Please design the moving outer wall of a round floor robot, 330 mm across, 200,000 a year. Floor is z 0; angles run from the robot's right, nose at 90°.

It slides back 3 mm on a deck rim (top z 55.4, radius 151.8), under panels of radius 155 at z 58. Between them a rib of radius 144.8 fills the gap. A strip closes it below, at z 14 under the wall and 12.8 at its screws, radius 158: -13.5, 24.5, 54.5, 80, 100, 125.5, 150.5 and 189.5°. Four of them carry 28 N when the robot is lifted.

Bonded on outside: a dark band, 24 x 1.5, over the front 132°, centred at z 39.5; a rubber strip 6 high from z 15.5, across the front; a window 21 x 1.5 at y 22, z 36.5, right. Sensors look through the band at 46, 75.6, 90, 104.4 and 134°, and at x ±11.7. Switch levers wait at x ±53, y 145. Behind, a tank rises to z 22.7 over 117°, and a 550 mm² duct exhausts.

One ABS moulding does it, with slides for the front, the rear and the side window. The wall is 2.8 mm thick, enough to sink the band's 1.5 mm recess and still leave 1.3 behind it.

A 2 mm lip at z 55.6 to 57.6 runs between deck and panels. Its inner radius of 148.5 leaves 0.7 mm to the rib after the 3 mm stroke. The rim above it is coved, about 4 mm clear of the panels.

Eight bosses, 3.9 across and webbed to the wall, take the strip's screws, so lifting puts about 7 N on each of the four. Two fingers reach in to the switch levers. Seven windows open the wall behind the band.

At the rear the wall is cut away 60° to each side up to z 24.2, which is 1.3 mm above the tank when the lip rests on the deck. Over the cut, 448 holes of 1.2 to 2.2 mm give about 1,100 mm², twice the duct's mouth, so the grille doesn't throttle the fan.

The model, in build123d:

```python
"""Bumper."""

import math
from build123d import *

BODY_R, TOP = 165, 60
WALL = 2
DRAFT = 0.6
FLOOR = 15.4
DECK_TOP = 55.4
PILOT_S = 1.75
RING_Z = 14
RING_WALL = 2.8
RING_LEAN = 0.5
LIP_R = 148.5
RING_CUT, RING_CUT_DRAFT, RING_CUT_Z = 60, 3, 24.2  # degrees to each side of straight behind; raised over the tank, 1.3 clear of it when the lip rests on the deck
STRIP_TOP = 12.8
STRIP_SCREW_R, STRIP_SCREW_ANGLES = 158, (-13.5, 24.5, 54.5, 80, 100, 125.5, 150.5, 189.5)
BAND_X, BAND_Z, BAND_H, BAND_T = 151, 39.5, 24, 1.5
BAND_WINDOWS = [(-7.4, 7.4), (10.2, 21), (-21, -10.2), (33, 48), (-48, -33), (99, 127), (-127, -99)]
BUFFER_X = 151
BUFFER_Z = 15.5
BUFFER_H = 6
BUFFER_IN = 0.8
EYE_Y, EYE_Z, EYE_D = 22, 36.5, 21
GRILLE_COLUMNS, GRILLE_PITCH, GRILLE_Z, GRILLE_RISE = 56, 4, 26, 3.5
GRILLE_HOLES = (1.2, 1.4, 2, 2.2, 2.2, 2.2, 1.8, 1.2)  # from the lowest row up; the three outer columns are all fine
BUMP_FINGER = (53, 146.4)


def polar(r, angle, about=(0, 0)):
    return about[0] + r * math.cos(math.radians(angle)), about[1] + r * math.sin(math.radians(angle))


def outline(*corners):
    """A face through corners (x, y) or (x, y, radius)."""
    face = Face(Wire.make_polygon([c[:2] for c in corners]))
    for x, y, r in (c for c in corners if len(c) == 3 and c[2]):
        face = face.fillet_2d(r, [face.vertices().sort_by_distance((x, y, 0))[0]])
    return face if face.normal_at().Z > 0 else -face


def rect(x0, x1, y0, y1, r=0):
    return outline((x0, y0, r), (x1, y0, r), (x1, y1, r), (x0, y1, r))


def disc(d, at=(0, 0)):
    return Face(Wire.make_circle(d / 2, Plane((at[0], at[1], 0))))


def discs(d, places):
    return [disc(d, at) for at in places]


def sector(inner, outer, start, end):
    arcs = [Edge.make_three_point_arc(*[polar(r, a) for a in (p, (start + end) / 2, q)]) for r, p, q in ((outer, start, end), (inner, end, start))]
    return Face(Wire([arcs[0], Edge.make_line(arcs[0] @ 1, arcs[1] @ 0), arcs[1], Edge.make_line(arcs[1] @ 1, arcs[0] @ 0)]))


def flipped(sketch):
    return [-f if f.normal_at().Z < 0 else f for f in (f.mirror(Plane.YZ) for f in faces_of(sketch))]


def both(sketch):
    """A sketch on the right side, and its mirror image on the left."""
    return faces_of(sketch) + flipped(sketch)


def faces_of(sketch):
    return [f for part in sketch for f in faces_of(part)] if isinstance(sketch, (list, tuple)) else list(sketch.faces())


ACROSS = Plane.YZ  # sketches in (y, z), drawn along x
ALONG = Plane.XZ  # sketches in (x, z), drawn along -y


def prism(sketch, start, end, draft=0, on=Plane.XY):
    """Solids of a sketch from start to end. With draft they are true at start and narrower at end."""
    way, solids = Vector(0, 0, end - start), []
    for face in faces_of(sketch):
        solid = Solid.extrude(Pos(0, 0, start) * face, way)
        if draft:
            walls = [f for f in solid.faces() if abs(f.normal_at().Z) < 0.5]
            solid = solid.draft(walls, Plane((0, 0, start), z_dir=way), draft)
        solids.append(on.location * solid)
    return solids


def pad(sketch, start, end, draft=DRAFT, on=Plane.XY):
    add(prism(sketch, start, end, draft, on))


def pocket(sketch, start, end, draft=DRAFT, on=Plane.XY):
    add(prism(sketch, start, end, draft, on), mode=Mode.SUBTRACT)


def turned(*corners):
    """A solid of revolution about z through corners (r, z) or (r, z, radius)."""
    return Solid.revolve(Plane.XZ.location * outline(*corners), 360, Axis.Z)


def common(a, b):
    return list((a[0] & b[0]).solids())


STRIP_SCREWS = [polar(STRIP_SCREW_R, a) for a in STRIP_SCREW_ANGLES]


def ring_radius(z):
    return BODY_R - RING_LEAN * (z - RING_Z) / (TOP - RING_Z)


def ring_cone(inset):
    """The bumper's outer face, moved in by inset."""
    return turned((0, 0), (ring_radius(0) - inset, 0), (ring_radius(TOP + 5) - inset, TOP + 5), (0, TOP + 5))


def facing(sketch, outer, inner, on=ALONG):
    """What a sketch, seen from ahead (or from the right), covers of the bumper's wall between two insets."""
    reach = (-40, -180) if on is ALONG else (140, 180)
    return common(prism(sketch, *reach, 0, on), [ring_cone(outer) - ring_cone(inner)])


def band_solid(outer, inner, more):
    """The front band has ends that are round on the wall."""
    r = BAND_H / 2 + more
    end = math.degrees(math.acos(BAND_X / BODY_R) + BAND_H / 2 / BODY_R)
    middle = prism(sector(140, 180, end, 180 - end), BAND_Z - r, BAND_Z + r)[0]
    caps = [Rot(0, 0, a) * prism(disc(2 * r, (0, BAND_Z)), 140, 180, 0, ACROSS)[0] for a in (end, 180 - end)]
    return common([middle + caps], [ring_cone(outer) - ring_cone(inner)])


def grille_pins():
    pins = []
    for i in range(GRILLE_COLUMNS):
        x = (i - (GRILLE_COLUMNS - 1) / 2) * GRILLE_PITCH
        y = math.sqrt(BODY_R ** 2 - x ** 2)
        column = [disc(d if 3 <= i < GRILLE_COLUMNS - 3 else GRILLE_HOLES[0], (x, GRILLE_Z + j * GRILLE_RISE)) for j, d in enumerate(GRILLE_HOLES)]
        pins += prism(column, y - 6, y + 2, 0, ALONG)
    return pins


def bumper_shell():
    """The bumper without its grille."""
    inside, lip = BODY_R - RING_WALL, DECK_TOP + 0.2
    finger = rect(BUMP_FINGER[0] - 0.8, BUMP_FINGER[0] + 0.8, BUMP_FINGER[1], 153.8)
    with BuildPart() as bumper:
        add(turned((inside, RING_Z), (BODY_R, RING_Z), (BODY_R - RING_LEAN, TOP, 1.2), (162.4, TOP, 1.2), (158.6, lip + WALL, 3), (LIP_R, lip + WALL), (LIP_R, lip),
                   (159.4, lip), (ring_radius(lip + 1.6) - RING_WALL, lip + 1.6)))
        pocket(sector(140, 180, 270 - RING_CUT, 270 + RING_CUT), RING_Z - 1, RING_CUT_Z, RING_CUT_DRAFT)  # its radial ends clear the tank when a blow swings the ring
        # bosses for the lower strip, switch fingers
        pad(discs(3.9, STRIP_SCREWS), STRIP_TOP, lip + 1.5, -0.5)
        pad([Rot(0, 0, a) * rect(STRIP_SCREW_R, inside + 0.3, -0.5, 0.5) for a in STRIP_SCREW_ANGLES], RING_Z + 1, lip + 1.7, -0.5)
        pocket(discs(PILOT_S, STRIP_SCREWS), STRIP_TOP, STRIP_TOP + 8)
        pad(both(finger), FLOOR + 1, lip + 1.7, -0.5)
        # recesses and windows
        add(band_solid(-1, BAND_T, 0.15), mode=Mode.SUBTRACT)
        add([s for x0, x1 in BAND_WINDOWS for s in facing(rect(x0, x1, BAND_Z - 6, BAND_Z + 9, 2), -1, RING_WALL + 0.1)], mode=Mode.SUBTRACT)
        add(facing(rect(-BUFFER_X, BUFFER_X, BUFFER_Z, BUFFER_Z + BUFFER_H), -1, BUFFER_IN), mode=Mode.SUBTRACT)
        add(facing(disc(EYE_D + 0.3, (EYE_Y, EYE_Z)), -1, BAND_T + 0.2, ACROSS), mode=Mode.SUBTRACT)
        pocket(disc(EYE_D - 5, (EYE_Y, EYE_Z)), 155, 170, 0, ACROSS)
    return bumper.part


shell = bumper_shell()
with BuildPart() as bumper:
    add(shell)
    add(grille_pins(), mode=Mode.SUBTRACT, clean=False)

result = bumper.part
```
